Four of these in every folding drone, 400,000 a year, hold the arms at their stops: each slides on a 2.5 mm pin, is turned by the arm, and is pressed by a 4.8 mm coil spring with 25 to 32 N against a fixed cam. Measured from the pin's axis, the fixed cam has two raised lobes half a turn apart, one on a track of 2.4 to 4.15 mm diameter and one on a track of 4.45 to 6.05 mm, each 0.7 mm high with ramps 30 degrees long, and 88 degrees wide at half height in a hinge that folds 110 degrees or 158 degrees wide in one that folds 180; the arm's socket is 6.27 mm round with opposite slots 2.16 and 1.56 mm wide that reach 3.73 mm from the axis, and halfway through the fold the wide slot stands over the middle of the fixed lobe on the inner track. At both stops the cams must still stand 14 degrees up their ramps, before play, and press the arm with more than 20 mN·m, greased, at -10 to 40 °C.

Small sloping faces under a constant spring load wear, so the cam is 420 stainless, hardened. At this size and number I mould it from metal powder, which forms lobes and ears in one shot.

The lobes are 0.7 mm high and 50 degrees wide at half height. With 88 or 158 degrees opposite, that leaves the cams 14 degrees up the ramp at either stop, less 3 for the ears' play, so one part serves both hinges. The torque is 25 N × 0.7 mm / 0.524 rad = 33 mN·m before friction, and about 26 is expected with grease.

One lobe lies on each track, half a turn apart. The cam is then supported on both sides of the pin and doesn't tip, yet the pattern repeats only once in a turn.

The body is 1.5 mm thick with a 2.6 mm bore. Its ears are 2 and 1.4 mm wide, so it can't be put in half a turn wrong.

CAD program (CadQuery, mm):

```python
"""Sliding cam."""

from math import cos, radians, sin
import cadquery as cq

SIDES = (1, -1)
CAM_D = 6.05
CAM_BORE = 2.6
CAM_T = 1.5
EARS = (2, 1.4)
EAR_R = 3.65
TRACKS = [(2.4, 4.15), (4.45, CAM_D)]  # one lobe on each, half a turn apart, so that the cams repeat only once in a turn
LOBE, RAMP, NOSE = 0.7, 30, 50  # the ramps, 38 and 27 degrees steep, are greased; degrees across the sliding cam's lobes


def polar(r, angle):
    return r * cos(radians(angle)), r * sin(radians(angle))


def keyed(d, reach, z0, z1):
    """A cam's outline: a round with the wide ear toward +x and the narrow one toward -x."""
    base = cq.Workplane("XY", origin=(0, 0, z0))
    body = base.circle(d / 2).extrude(z1 - z0)
    for side, width in zip(SIDES, EARS):
        ear = base.center(side * (reach + 1) / 2, 0).rect(reach + 1, width).extrude(z1 - z0)
        body = body.union(ear.intersect(base.circle(reach).extrude(z1 - z0)))
    return body


def lobes(width):
    """A face cam's lobes on z = 0, so many degrees wide at half height: the inner one toward +x, the outer one toward -x."""
    out = []
    for mid, (bore, outside) in zip((0, 180), TRACKS):
        fans = [
            [polar(r, mid + way * half * k / 2) for r, way in ((5, 1), (0.8, -1)) for k in range(-2, 3)]
            for half in ((width + RAMP) / 2, (width - RAMP) / 2)
        ]
        fan = (
            cq.Workplane("XY")
            .polyline(fans[0]).close()
            .workplane(offset=LOBE)
            .polyline(fans[1]).close()
            .loft(ruled=True)
        )
        ring = cq.Workplane("XY").circle(outside / 2).circle(bore / 2).extrude(LOBE)
        out.append(fan.intersect(ring))
    return out


cam = keyed(CAM_D, EAR_R, -CAM_T, 0)
for lobe in lobes(NOSE):
    cam = cam.union(lobe)
cam = cam.cut(cq.Workplane("XY", origin=(0, 0, -CAM_T)).circle(CAM_BORE / 2).extrude(CAM_T + LOBE))

result = cam
```
